An underwater lamp needs a part that keeps its glass window in place.

The lamp's body is round, 40 mm across. Datum: centre of its front face. The window, 28 mm across and 5 mm thick, lies in a pocket flush with that face, on an O-ring that pushes it out with about 100 N when the lamp is on deck. In the sea, at up to 3.1 MPa, the water holds it in. The light leaves through a 20 mm bore behind the glass and spreads. The face has six M2.5 threads on a radius of 17 mm, evenly spaced. Nothing should stand beyond the body's diameter, where nets could catch.

320 a year, in salt water.

The load is small, 100 N over six screws, so the sizes follow from light and room. The opening is 24 mm: 2 mm wider than the light's bore all round, while 2 mm of metal still overlaps the glass. A 1.5 mm bevel lets the beam spread.

The outside is 40 mm, flush with the body. An M2.5 button head is 4.7 mm across, so on the 17 mm radius it covers 14.65 to 19.35 mm. That just fits between the bevel, which ends at 13.5 mm, and the 0.5 mm chamfer on the rim. At 4 mm thick the ring is stiff between screws, and an 8 mm screw still has 4 mm left for the body.

The underside is flat, because the glass is flush. The ring is turned from 6061-T6 bar and drilled with six 2.9 mm holes. Hard anodising protects it from salt and from rubbing nets.

The model, in FreeCAD:

```python
"""Lamp bezel."""

import math

import FreeCAD as App
import Part
from FreeCAD import Vector

CLEAR = {2: 2.4, 2.5: 2.9, 3: 3.4, 4: 4.5, 5: 5.5, 6: 6.6, 8: 9}
LEAD_IN = 0.5
LAMP_D = 40
BEZEL_T = 4
BEZEL_OPENING = 24
BEZEL_BEVEL = 1.5
BEZEL_SCREW_R = 17


def drilled(holes):
    """What these holes take away."""
    return [Part.makeCylinder(CLEAR[2.5] / 2, BEZEL_T + 2, Vector(x, y, -1)) for x, y in holes]


def top_rim(shape, radius):
    """The round edge of this radius on the top face."""
    return [
        e for e in shape.Edges
        if isinstance(e.Curve, Part.Circle)
        and abs(e.Curve.Radius - radius) < 1e-4
        and abs(e.Curve.Center.z - BEZEL_T) < 1e-4
    ]


def polar(radius, angle):
    return radius * math.cos(math.radians(angle)), radius * math.sin(math.radians(angle))


BEZEL_SCREWS = [polar(BEZEL_SCREW_R, 30 + 60 * k) for k in range(6)]

bezel = Part.makeCylinder(LAMP_D / 2, BEZEL_T)
bezel = bezel.cut(Part.makeCylinder(BEZEL_OPENING / 2, BEZEL_T + 2, Vector(0, 0, -1)))
bezel = bezel.makeChamfer(LEAD_IN, top_rim(bezel, LAMP_D / 2))
bezel = bezel.makeChamfer(BEZEL_BEVEL, top_rim(bezel, BEZEL_OPENING / 2))
bezel = bezel.cut(drilled(BEZEL_SCREWS))

result = bezel
Part.show(result)
```
